- Keeps the hinged track of a roller pump shut. It must catch by itself when the track is swung up, and let go when a thumb presses its upper end.
- Origin: axis of its 4 mm pivot pin, which lies across the pump between two cheeks 26.6 mm apart. x runs rearward, z up.
- Track lip: it rises from below. When shut, its front edge is at x −1 and its underside at z −13, with free space beneath it back to x 3.
- Wall behind the latch: x 4.5. Pump top above it: z 33.
- Spring: 5 mm across and 15 mm long when fitted, rear end at x 11, z 23. It pushes forward with about 3.5 N.
- Load: the squeezed tubes pull the lip down on the latch with 44 N.
- The user must find it at once on a black pump; it is wiped with 70% ethanol.
- 300 a year.

Catching, holding and releasing all happen in one plane, so the latch is a single profile, 26 mm wide, milled on its side from 6061-T6. Green anodising sets it off from the black pump.

- **Hook:** it reaches from the front to x 1, 2 mm under the lip and centred below the pin. The 44 N therefore pulls straight on the pin and hardly turns the latch.
- **Play:** the hook's face is 13.05 mm below the pin. As it swings in, it rises √(13² + 1²) − 13 = 0.04 mm at the lip's edge, so it needs that extra 0.05 mm.
- **Ramp:** the lower end slopes 40° from upright, and the rising lip pushes the hook aside.
- **Release:** the sloping back meets the wall after 12°. The hook has then moved 13 x sin 12° = 2.7 mm and is clear of the lip.
- **Neck:** 3 mm thick. 44 N x 6.5 mm on 26 x 3²/6 = 39 mm³, plus the direct pull, gives 8 N/mm².

The model, in build123d:

```python
"""Latch, drawn about the middle of the pump's rotor: the axis of its pivot pin is at x -60, z -9."""

from build123d import *

UP = (0, 0, 1)
FRONT = (-1, 0, 0)
LEFT = (0, 1, 0)
CUT = Mode.SUBTRACT
pump_front = -67
track_bottom = -26
lip = -61
hook_z = -22
latch_at, latch_w, latch_floor, latch_heel = (-60, 0, -9), 26, -55.5, (-62, 22)
hook_play = 0.05  # lets the hook swing in under the lip of the shut track
latch_spring_at, latch_spring = (-64, 0, 14), (5, 0.5, 15)


def at(point, out=UP, across=None):
    """The place at a point whose z axis points out."""
    return Plane(origin=point, x_dir=across, z_dir=out).location


def holes(places, d, deep, home=Location()):
    """Holes that go in against each place's z axis; home is where the piece stands among those places."""
    add([Solid.make_cylinder(d / 2, deep, Plane(home.inverse() * p).offset(-deep)) for p in places], mode=CUT)


def corners(sketch, *points):
    return [sketch.vertices().sort_by_distance((*p, 0))[0] for p in points]


face, throat, hook, catch = pump_front - 1, pump_front + 2, lip + 2, hook_z - hook_play
with BuildPart() as latch:
    with BuildSketch(Plane.XZ) as side:  # hook
        Polygon((face, track_bottom), (hook - 3, track_bottom), (hook, hook_z - 0.4), (hook, catch), (throat, catch), (throat, hook_z + 7),
                (latch_floor, hook_z + 7), (latch_floor, hook_z + 11), (latch_floor - 0.5, latch_at[2]), latch_heel, (face, latch_heel[1]), align=None)
        fillet(corners(side, (throat, catch), (throat, hook_z + 7)), 3.2)
        fillet(corners(side, (face, track_bottom), (face, latch_heel[1])), 1)
    extrude(amount=latch_w / 2, both=True)
    holes([at(latch_at, LEFT) * Pos(Z=latch_w)], 4.1, 2 * latch_w)
    holes([at(latch_spring_at, FRONT)], 5.5, latch_spring[2])

result = latch.part
```
